This rod carries the push of an air cylinder to a press ram. Measure from its lower end, with the rod retracted.

- Ram: 3/8-24 UNF male thread, 19 mm long, screwed in from below.
- Piston: its lower face rests on the rod's top at z = 90. Through it comes a stud that reaches 18 mm into this rod: a 9.97 mm pilot for the first 2.5 mm, then 3/8-24 UNF. It is tightened with 24 N m while a spanner holds this rod, and clamps with 15 kN.
- Wiper lip at z = 13.7; lip seal in a seat from z = 34 to 37.5; both for a 15.875 mm rod.

The rod moves down 50 mm at up to 500 mm/s, and the seal must stay on a smooth surface throughout. Push is 6.8 kN. Dust and oil mist. 300 a year.

Seal and wiper need a hard, polished surface, so I start from 15.875 mm cylinder rod in 42CrMo4, bought ground and chromed. Only the ends are machined.

At full stroke the top stands at z = 40. Its 30° lead-in is 1 mm long, so full chrome still reaches 1.5 mm past the seal.

The top socket has a 10 mm pilot bore, 3.5 mm deep, which lines up the stud. Its thread runs to 20 mm and the drill to 25 mm, so the stud cannot bottom before the piston is clamped. The nose is threaded 19 mm deep for the ram.

Spanner flats, 14 mm across and 7 mm long, sit at the nose. With their ramps they end 8.6 mm up, clear of the wiper. There the push gives 6,770 N / 117 mm² = 58 MPa. The top shoulder works harder: clamp and push press up to 21.8 kN on 82 mm², or 266 MPa, which calls for tempered steel.

The part in CadQuery (millimetres):

```python
"""Output rod. The press's ram screws into its nose: female 3/8-24 UNF."""

from math import radians, tan
import cadquery as cq

stages = 3
plate_t = 21.5
barrel_len = 73
stage_pitch = plate_t + barrel_len
lead_in = 0.5
edge_break = 0.3
spigot_h = 2.5
rod_d, rod_proud = 15.875, 15
rod_lead, rod_lead_angle = 1, 30
flats_af, flats_len = 14, 7
rod_thread_d = 9.525
rod_tap_drill = 8.5
nose_thread_len, nose_drill_len = 19, 24
pilot_bore = 10
socket_pilot_len, socket_thread_len, socket_drill_len = 3.5, 20, 25
piston_h = 16
end_gap = 1
face_z = rod_proud
plate_z = [face_z + k * stage_pitch for k in range(stages + 1)]
piston_z = [z - spigot_h - end_gap - piston_h for z in plate_z[1:]]
output_rod_len = piston_z[0] - face_z + rod_proud


def half_section(*points):
    """A closed outline of (radius, height) points, to be revolved about the plane's upright axis."""
    return cq.Workplane("XZ").polyline(points).close()


def drill_point(d, angle=140):
    return d / 2 / tan(radians(angle / 2))


def bore_section(face, way, *steps, lead=lead_in, point=0):
    """A stepped hole that enters the face at that height and runs along way; steps are (diameter, depth), and its mouth has a lead-in."""
    outline, last = [(0, 0), (steps[0][0] / 2 + lead, 0)], lead
    for d, depth in steps:
        outline += [(d / 2, last), (d / 2, depth)]
        last = depth
    outline.append((0, last + point))
    return half_section(*((r, face + way * depth) for r, depth in outline))


def spanner_flats(body, end, way):
    """Two flats from a rod's end; they run out in a ramp that a seal's lip can climb."""
    flat, out = flats_af / 2, rod_d / 2 + 1
    ramp = (out - flat) / tan(radians(rod_lead_angle))
    outline = ((flat, -1), (out, -1), (out, flats_len + ramp), (flat, flats_len))
    for side in (-1, 1):
        body = body.cut(half_section(*((side * x, end + way * z) for x, z in outline)).extrude(rod_d, both=True))
    return body


def rod_socket(top):
    """Pilot bore and thread for the stud of the rod above."""
    return bore_section(
        top,
        -1,
        (pilot_bore, socket_pilot_len),
        (rod_thread_d, socket_thread_len),
        (rod_tap_drill, socket_drill_len),
        lead=edge_break,
        point=drill_point(rod_tap_drill),
    ).revolve()


def rod_body(length):
    """The chromed length, with a lead-in for the seal lips at each end."""
    r, end = rod_d / 2, rod_d / 2 - rod_lead * tan(radians(rod_lead_angle))
    return half_section((0, 0), (end, 0), (r, rod_lead), (r, length - rod_lead), (end, length), (0, length)).revolve()


nose = bore_section(
    0,
    1,
    (rod_thread_d, nose_thread_len),
    (rod_tap_drill, nose_drill_len),
    point=drill_point(rod_tap_drill),
).revolve()

rod = rod_body(output_rod_len).cut(nose).cut(rod_socket(output_rod_len))

result = spanner_flats(rod, 0, 1)
```
